Under the lid of a fuel cell stack, 380 A must run from the front collector's tab to the minus terminal bar, 167 mm further back, with little heat. The origin is midway between the tab's two threaded M6 holes, 26 mm apart across the run; the tab's top is level with the ribs of a plastic carrier, which supports the far end between guides 50.4 mm apart and under hooks 3.24 mm above the ribs. The terminal bar, 32 mm wide and with two plain 6.6 mm holes at the same 26 mm spacing, lies on top at 167 mm; the carrier leaves room below for nuts 4 mm high, tools reach everything from above only, and the other pole's busbar begins at 218 mm. Yearly need: 1,000.

Both supports are at one level, so the conductor can be a straight flat bar, laser cut from copper sheet without a bend. It is tinned, to keep the bolted faces from oxidising.

At 50 x 3.04 mm it carries 380 / 152 = 2.5 A/mm². Between the joints it loses 0.0000175 ohm mm x 167 / 152 x 380² = 2.8 W. The same section slips between the carrier's guides and under its hooks with 0.2 mm of play.

The two ends differ in their holes. The collector's tab has its own threads, so the bar has 6.6 mm clearance holes there. The terminal bar has plain holes and no tool reaches beneath, so the other end has 8.7 mm holes for press-in M6 nuts, and the screws go in from above.

The bar runs 13 mm past each pair of holes, for a lap of 26 mm on the tab and 16 + 13 = 29 mm on the 32 mm wide terminal bar. That leaves 38 mm to the other pole's busbar.

CAD program (CadQuery, mm):

```python
"""Minus busbar."""

import cadquery as cq

CLEARANCE = {3: 3.2, 4: 4.5, 5: 5.5, 6: 6.6, 8: 9, 10: 10.5}
END_T = 22
CASE_L = 540
CASE_X0, CASE_X1 = END_T, END_T + CASE_L
MID_X = (CASE_X0 + CASE_X1) / 2
CELLS = 300
FOIL = 0.1
LAND_H = 0.4
MEA_T = 0.4
PLATE_GAP = 2 * LAND_H + MEA_T
CELL_PITCH = PLATE_GAP + 2 * FOIL
END_SHEET_T = 1.21
BLOCK_T = 40
FRONT_INSULATOR_T = 12
INSULATOR_X = CASE_X0 + BLOCK_T
PACK_X0 = INSULATOR_X + FRONT_INSULATOR_T
CELL_X0 = PACK_X0 + END_SHEET_T
CELL_X1 = CELL_X0 + CELLS * CELL_PITCH
PACK_X1 = CELL_X1 + END_SHEET_T
BUS_W = 50
BUS_T = 3.04
TAB_L = 32
LAP, LAP_PITCH, CLINCH_HOLE = 26, 26, 8.7
POLE_X = (MID_X - 32, MID_X + 32)  # minus, plus
LAP_X = (PACK_X0 + TAB_L - LAP / 2, *POLE_X, PACK_X1 - TAB_L + LAP / 2)

span = LAP_X[1] - LAP_X[0]
bar = (
    cq.Workplane("XY")
    .center(span / 2, 0)
    .box(span + LAP, BUS_W, BUS_T, centered=(True, True, False))
    .edges("|Z")
    .fillet(BUS_T)
)
for x, d in ((0, CLEARANCE[6]), (span, CLINCH_HOLE)):
    bar = (
        bar.faces(">Z")
        .workplane(origin=(0, 0, 0))
        .pushPoints([(x, -LAP_PITCH / 2), (x, LAP_PITCH / 2)])
        .hole(d)
    )

result = bar
```
